Each finger of a robot hand is driven by a gear motor, 12 mm deep and 10 mm wide, that has to be tied to the palm; the same piece must offer a fixed pivot for a 1.5 mm thick link with 3.05 mm holes. Datum is the knuckle axis (y along it, z up the motor, x toward the back of the hand, mm): the motor's side face is at y = 5 with M2 threads 3 deep at x ±3.3, z 11.3; the palm's face is at x = 6 with an M2 thread at y 8.15, z 19; and the pivot belongs at x −3.60, z 2.52. A steel cheek of 6 radius swings at y 5.25 to 7.25 and the link at 7.45 to 8.95, the next finger begins at y 11.5, and the palm's pocket ends at y 11.4 and z 26, with a cover over it at x −6. The link pulls with up to 100 N, and 800 are needed a year.

Only 6.5 mm is free between this motor and the next finger, and a cheek and a link already swing in it. So I mill one piece from 7075-T6 that is full thickness, 6.3 mm, above z 8.3 and only a 2.15 mm lug below. The cheek turns under the lug with 2.3 mm to the step.

The pivot is a 3 mm stub milled in one with the lug, as a pressed pin would have too little seat in 2.15 mm. The steel cheek turns 0.2 mm off the stub's end and so keeps the link from sliding off; the lug's inner face guides it on the other side. With 100 N acting 2 mm from the lug's middle, it bends with 200 / (12 × 2.15² / 6) = 22 MPa.

Two M2 screws hold the motor, their heads sunk 2.3 mm so that nothing stands out toward the next finger. One more goes into the palm. Above z 14.5 the piece is narrowed to x −3.5, which gives that screw's head a seat inside the pocket.

The model, in FreeCAD:

```python
"""Knuckle frame. Screwed to the gearbox and into the palm. Its lug carries the link's fixed pin; the finger's steel cheek, which turns just off the pin's end, keeps the link on it."""

import math
import FreeCAD as App
import Part
from FreeCAD import Vector

CLEARANCE = {2: 2.4, 2.5: 2.9, 3: 3.4, 4: 4.5, 5: 5.5, 6: 6.6, 8: 9}
COUNTERBORE = {2: 4.3, 2.5: 5, 3: 6.2, 4: 8, 5: 9.5, 6: 11, 8: 14.5}
PX = Vector(1, 0, 0)
PY = Vector(0, 1, 0)
NY = Vector(0, -1, 0)


def polar(radius, angle):
    return radius * math.cos(math.radians(angle)), radius * math.sin(math.radians(angle))


FINGER_MOTOR = (6, 5, 36)
MOTOR_HOLES = [(-3.3, 11.3), (3.3, 11.3)]
LINK_Y = (7.45, 8.95)
LUG_Y = (9.15, 11.3)
LINK_PIN = 3
FRAME_STEP, FRAME_WAIST, FRAME_SCREW, FRAME_END = 8.3, (-3.5, 14.5), 19, 22.5  # z from the knuckle axis; the waist's first value is its x
CRANK = (4.4, 145)


def slab(points, start, end):
    """Extrudes an outline through (x, z) or (x, z, corner radius) along y from start to end."""
    corners = [Vector(p[0], start, p[1]) for p in points]
    solid = Part.Face(Part.makePolygon(corners + corners[:1])).extrude(PY * (end - start))
    for p in points:
        if len(p) > 2:
            middle = Vector(p[0], (start + end) / 2, p[1])
            solid = solid.makeFillet(p[2], [e for e in solid.Edges if e.CenterOfMass.distanceToPoint(middle) < 1e-4])
    return solid


def block(x, y, z):
    """A box between two values on each axis."""
    return Part.makeBox(x[1] - x[0], y[1] - y[0], z[1] - z[0], Vector(x[0], y[0], z[0]))


def screw_holes(d, depth, points, way, sunk=0):
    """Cutters for holes that go into a face along way."""
    cutters = [Part.makeCylinder(CLEARANCE[d] / 2, depth, p, way) for p in points]
    if sunk:
        cutters += [Part.makeCylinder(COUNTERBORE[d] / 2, sunk, p, way) for p in points]
    return cutters


CRANK_AT = polar(*CRANK)
FRAME_MIDDLE = (FINGER_MOTOR[1] + LUG_Y[1]) / 2

(depth, wide, _), (back, waist), (inner, outer) = FINGER_MOTOR, FRAME_WAIST, LUG_Y
bracket = slab([(-depth, -1, 2), (depth, -1, 6), (depth, FRAME_END), (back, FRAME_END), (back, waist, 2.2), (-depth, waist)], wide, outer)
bracket = bracket.cut(block((-depth, depth), (wide, inner), (-1, FRAME_STEP)))
pin = Part.makeCylinder(LINK_PIN / 2, inner - LINK_Y[0], Vector(CRANK_AT[0], inner, CRANK_AT[1]), NY)
bracket = bracket.fuse(pin).removeSplitter()
for hole in screw_holes(2, outer - wide, [Vector(x, outer, z) for x, z in MOTOR_HOLES], NY, 2.3):
    bracket = bracket.cut(hole)
for hole in screw_holes(2, depth - back, [Vector(back, FRAME_MIDDLE, FRAME_SCREW)], PX):
    bracket = bracket.cut(hole)

result = bracket.removeSplitter()
Part.show(result)
```
